Each folding arm of a toy quadcopter must click into place open and folded, and this piece does the clicking. It slides on a fixed 3.6 mm post above the arm's ABS knuckle, whose top face is the datum. Notches across that face are 0.35 mm deep and 1.46 mm wide at the top, with 35° flanks, in two positions 124° apart.

The pocket round the piece is fixed: 8.2 mm across, with a slot 5.4 mm wide that reaches 5 mm from the axis, and a roof at 2.45 mm. With the arm open or folded, a pair of notches stands square to this slot. An O-ring of 1.8 mm cord lies under the roof and needs 1.55 mm at rest. It pushes down with 11 N, and with 40 N when lifted by 0.3 mm. The holding torque is 200 mN m. 800,000 are needed each year, for dry use by hand.

The cam must slide up and down but never turn, and its teeth rub on ABS at every fold. Acetal slides well on ABS and wears little, and at this number it is moulded.

The disc is 8 mm across and runs from 0.1 to 0.9 mm above the knuckle, which leaves the O-ring its 1.55 mm. The bore is 3.8 mm, free on the post.

Two teeth lie opposite each other, so the ring's push stays balanced. They reach 0.3 mm into the notches with 35° flanks, and do not touch the bottom.

A tail 5.2 mm wide keys the cam in the slot. Outside the ring it rises to 1.9 mm, because the thin disc alone would give little side face. At a lever of 4 mm, 200 mN m is 50 N on about 1.8 × 1.8 mm, or 15 MPa. Lifted by 0.3 mm, the tail still clears the roof by 0.25 mm.

CAD program (CadQuery, mm):

```python
"""Detent cam. Slides on the hinge post; its tail keys it in the slot of the fixed pocket, and z = 0 is the knuckle's top."""

from math import radians, tan
import cadquery as cq

POST_D = 3.6
CAM_R, CAM_FOOT, CAM_TOP, CAM_PLAY = 4, 0.1, 0.9, 0.1  # heights above the knuckle
CAM_TAIL = 4.9
CAM_TAIL_HALF = 2.6
CAM_TAIL_TOP = 1.9
DETENT_LIFT, DETENT_FLANK, DETENT_CREST, DETENT_INNER_R = 0.3, 35, 0.6, 2.4


def level(z):
    return cq.Workplane("XY", origin=(0, 0, z))


def along(corners, y0, y1):
    """A front view (x, z) that runs from y0 to y1."""
    return cq.Workplane("XZ", origin=(0, y0, 0)).polyline(corners).close().extrude(y0 - y1)


def detent(r0, r1, depth):
    """A tooth of the cam, or its notch, along +y; z = 0 is the knuckle's top."""
    flank = [(DETENT_CREST / 2 + (z + DETENT_LIFT) / tan(radians(DETENT_FLANK)), z) for z in (-depth, CAM_FOOT)]
    return along([*flank, *[(-x, z) for x, z in flank[::-1]]], r0, r1)


tail = (
    level(CAM_FOOT)
    .center(-CAM_TAIL / 2, 0)
    .rect(CAM_TAIL, 2 * CAM_TAIL_HALF)
    .extrude(CAM_TAIL_TOP - CAM_FOOT)
    .cut(level(CAM_TOP).circle(CAM_R + CAM_PLAY / 2).extrude(CAM_TAIL_TOP - CAM_TOP))
)
cam = level(CAM_FOOT).circle(CAM_R).extrude(CAM_TOP - CAM_FOOT).union(tail)
for half in (0, 180):
    tooth = detent(DETENT_INNER_R, CAM_R - 0.15, DETENT_LIFT)
    cam = cam.union(tooth.rotate((0, 0, 0), (0, 0, 1), half))
cam = cam.cut(level(CAM_FOOT).circle(POST_D / 2 + CAM_PLAY).extrude(CAM_TOP - CAM_FOOT))

result = cam
```
